Job: take the drive from one pinion of a micro servo's gear train and pass it to the pinion it is fixed on. Zero height is the wheel's underside; mm.

1. Driving pinion: 8 teeth, module 0.3, 20 degrees, profile shift +0.5, axis 5.1 away, full teeth from z -0.35 to 1.15. Reduction about 3.25.
2. Carrying pinion: 7 teeth, module 0.3, profile shift +0.5. Its teeth are turned down to 2.3 across for 1.0 from z 0, with a shoulder above. It runs on a 1.0 pin with 0.02 play, which the joint must not use up.
3. Other wheels overlap it: one ends at z -0.35, one starts at z 1.3.
4. It passes on 0.045 N m at stall, greased.

The order is 200,000 a year at low cost.

With 8 teeth on the driver, 2 × 5.1 / 0.3 - 8 = 26 teeth, which gives 3.25 : 1. The shift is -0.5, to balance the pinion's +0.5, and the tips measure 8.16 mm.

The wheel is a plain disc with no hub, so it can be hobbed on a blank of half-hard brass strip, which wastes less than turning from bar. It is 1.0 mm thick, the full length of the seat, and stays 0.30 mm from the wheel above and 0.35 mm from the one below. The tooth load at stall is 45 / 3.9 = 12 N.

The joint is the delicate point. A round press fit would rely on friction, and any extra grip would close the pinion's bore toward its pin. The hole therefore has the form of the pinion's own teeth, and they carry the torque. The press only has to keep the wheel in place. It is 0.012 mm on the tips, less than the 0.02 mm of play.

The model, in FreeCAD:

```python
"""Top wheel."""

import math
import FreeCAD as App
import Part
from FreeCAD import Vector


class Gear:
    def __init__(self, teeth, face, shift, addendum):
        self.teeth = teeth
        self.face = face
        self.shift = shift
        self.addendum = addendum

    @property
    def tip_d(self):
        return module * (self.teeth + 2 * (self.addendum + self.shift))

    @property
    def root_d(self):
        return module * (self.teeth - 2.5 + 2 * self.shift)


module, pressure_angle, hob_corner, backlash = 0.3, 20, 0.3, 0.015   # each gear's teeth are thinned by the backlash
pinion_form, wheel_form = {"shift": 0.5, "addendum": 0.85}, {"shift": -0.5, "addendum": 1.1}
top_wheel = Gear(26, 1.0, **wheel_form)
top_pinion = Gear(7, 3.85, **pinion_form)
top_seat_d = 2.3
wheel_press = 0.012


def spline(points):
    curve = Part.BSplineCurve()
    curve.interpolate(points)
    return curve.toShape()


def gear_outline(gear):
    """Involute teeth on the root fillets that the hob's round corners leave; the first tooth is on +x."""
    alpha, pitch_r, corner = math.radians(pressure_angle), module * gear.teeth / 2, hob_corner * module
    thickness = module * (math.pi / 2 + 2 * gear.shift * math.tan(alpha)) - backlash
    corner_depth = pitch_r - gear.root_d / 2 - corner
    corner_side = (math.pi * module - thickness) / 2 - corner_depth * math.tan(alpha) - corner / math.cos(alpha)

    def on_fillet(slope):
        along = corner_depth * math.tan(slope)
        x, y = along + corner * math.sin(slope), pitch_r - corner_depth - corner * math.cos(slope)
        return math.hypot(x, y), math.pi / gear.teeth - math.atan2(x, y) + (along - corner_side) / pitch_r

    def on_flank(r):
        roll = math.acos(pitch_r * math.cos(alpha) / r)
        return r, thickness / (2 * pitch_r) + math.tan(alpha) - alpha - math.tan(roll) + roll

    def placed(points, tooth, side):
        turn = 2 * math.pi * tooth / gear.teeth
        return [Vector(r * math.cos(turn + side * half), r * math.sin(turn + side * half), 0) for r, half in points]

    root = [on_fillet((math.pi / 2 - alpha) * (k / 6) ** 0.6) for k in range(7)]
    form_r, tip_r = root[-1][0], gear.tip_d / 2
    flank = [root[-1], *(on_flank(form_r + (tip_r - form_r) * k / 5) for k in range(1, 6))]
    tip_middle, root_middle = (tip_r, 0), (gear.root_d / 2, math.pi / gear.teeth)
    edges = []
    for tooth in range(gear.teeth):
        for curve in (root, flank):
            for side in (-1, 1):
                edges.append(spline(placed(curve, tooth, side)))
        edges.append(Part.Arc(placed(flank, tooth, -1)[-1],
                              placed([tip_middle], tooth, 1)[0],
                              placed(flank, tooth, 1)[-1]).toShape())
        edges.append(Part.Arc(placed(root, tooth, 1)[0],
                              placed([root_middle], tooth, 1)[0],
                              placed(root, tooth + 1, -1)[0]).toShape())
    return Part.Face(Part.Wire(Part.sortEdges(edges)[0]))


def star_outline(teeth, seat_d, press):
    """The hole that grips a toothed seat: the same teeth, tight on their tips."""
    disc = Part.Face(Part.Wire(Part.makeCircle((seat_d - press) / 2)))
    # the circle starts on -x, in the gap between two teeth
    disc.rotate(Vector(0, 0, 0), Vector(0, 0, 1), 180)
    return teeth.common(disc).Faces[0]


gear = top_wheel
pinion = top_pinion
seat_d = top_seat_d

teeth, star = gear_outline(gear), star_outline(gear_outline(pinion), seat_d, wheel_press)
height = Vector(0, 0, gear.face)

result = teeth.extrude(height).cut(star.extrude(height))
Part.show(result)
```
